In this folding brake the clamping bar hangs on pairs of arms, one pair at each of eight frames. You are designing the arm on a frame's right; we need 3,200 a year.

Measure in mm from the clamp's nose tip at bed level, and sideways from the frame's middle. The arm's inner face is 20 to the right.

- Pivot: a 13.95 steel sleeve, 481 back, 61 up.
- Link: an 11.95 steel sleeve, 168 back, 55.8 up. Bolts through both sleeves draw the pair together.
- Clamping bar: its top is 41 up and ends 151 back. It has M8 threads 32.5 to the right, 98 and 143 back, for screws driven from above.
- Cutter: it slides past in front, reaching 92 back at 61 up and 88 back at 86 up.
- Locking bar: hangs down to 104 up, from 124 to 183 back. It is fitted after the arms are screwed down, and swings clear as the jaw opens.

The nose pushes up on the arm with 1.13 kN and the link down with 1.73 kN. The jaw opens 7.2°. Site use, in rain.

Bending peaks at the link: 1.13 × 0.166 = 188 N m. A hollow section standing on edge carries that with little weight, so the arm is cut from a 6063-T6 extrusion, 25 wide and 51 high with 4 walls. It is 433 long and anodised.

The front is mitred at 45°, starting at the bar's surface. A square end would stand in the cutter's way. The mitre also opens the arm above the front screw. The rear screw lies under the closed roof, so a 14 hole above it lets screw and key through. Both screws clamp the bottom wall, through 9 holes.

The bores for the sleeves, 14 and 12, run through both side walls. Each sleeve is thus held at two places across the arm's width, and takes the bolt's pull in place of the hollow walls.

The outer top edge is rounded R14, and the top rear corner is cut off by 10.

The part in CadQuery (millimetres):

```python
"""Right arm. Its origin is on the pivot, in the face that lies toward the frame."""

from math import asin, cos, degrees, radians
import cadquery as cq

clear_m8 = 9
mitre_break = 0.2
pivot_y, pivot_z = 481, 61
pivot_bore = 14
arm_z, arm_w, arm_h, arm_wall, arm_r = 41, 25, 51, 4, 14
arm_front, arm_back, arm_chamfer = 80, 513, 10
arm_screw_ys = (98, 143)
key_hole = 14
lock_y, lock_z = 174, 140.5
crank = 29
link_y, link_length = 168, 56
link_tilt = degrees(asin((lock_y - link_y) / link_length))
link_z = lock_z - crank - link_length * cos(radians(link_tilt))
link_bore = 12


def section(left, bottom, right, top, left_r, right_r):
    """A rectangle with 1 mm bottom corners and a radius of its own for each top corner."""
    return (
        cq.Sketch()
        .polygon([(left, bottom), (right, bottom), (right, top), (left, top), (left, bottom)])
        .vertices("<Y").fillet(1).reset()
        .vertices("<X and >Y").fillet(left_r).reset()
        .vertices(">X and >Y").fillet(right_r).reset()
    )


front, back, floor, roof = arm_front - pivot_y, arm_back - pivot_y, arm_z - pivot_z, arm_z + arm_h - pivot_z
w = arm_wall

# Rectangular tube
end = cq.Workplane("XZ", origin=(0, back, 0))
outside = end.placeSketch(section(0, floor, arm_w, roof, 2, arm_r)).extrude(back - front)
inside = end.placeSketch(section(w, floor + w, arm_w - w, roof - w, 1, arm_r - w)).extrude(back - front)

# Side view, with the front mitre and the chamfer at the back
side = (
    cq.Workplane("YZ")
    .polyline([
        (front, floor),
        (back, floor),
        (back, roof - arm_chamfer),
        (back - arm_chamfer, roof),
        (front + arm_h, roof),
    ])
    .close()
    .extrude(arm_w)
)
arm = outside.cut(inside).intersect(side)
arm = arm.faces().filter(lambda face: abs(face.normalAt().y) > 0.5).edges().fillet(mitre_break)

# Pivot and link bores, through both side walls
pivot = cq.Workplane("YZ").circle(pivot_bore / 2).extrude(arm_w)
link = (
    cq.Workplane("YZ")
    .center(link_y - pivot_y, link_z - pivot_z)
    .circle(link_bore / 2)
    .extrude(arm_w)
)

# Screw holes in the floor, and the key hole above the rear one
screws = (
    cq.Workplane("XY", origin=(0, 0, floor))
    .pushPoints([(arm_w / 2, y - pivot_y) for y in arm_screw_ys])
    .circle(clear_m8 / 2)
    .extrude(w)
)
key = (
    cq.Workplane("XY", origin=(arm_w / 2, arm_screw_ys[1] - pivot_y, roof))
    .circle(key_hole / 2)
    .extrude(-arm_r)
)

result = arm.cut(pivot).cut(link).cut(screws).cut(key)
```
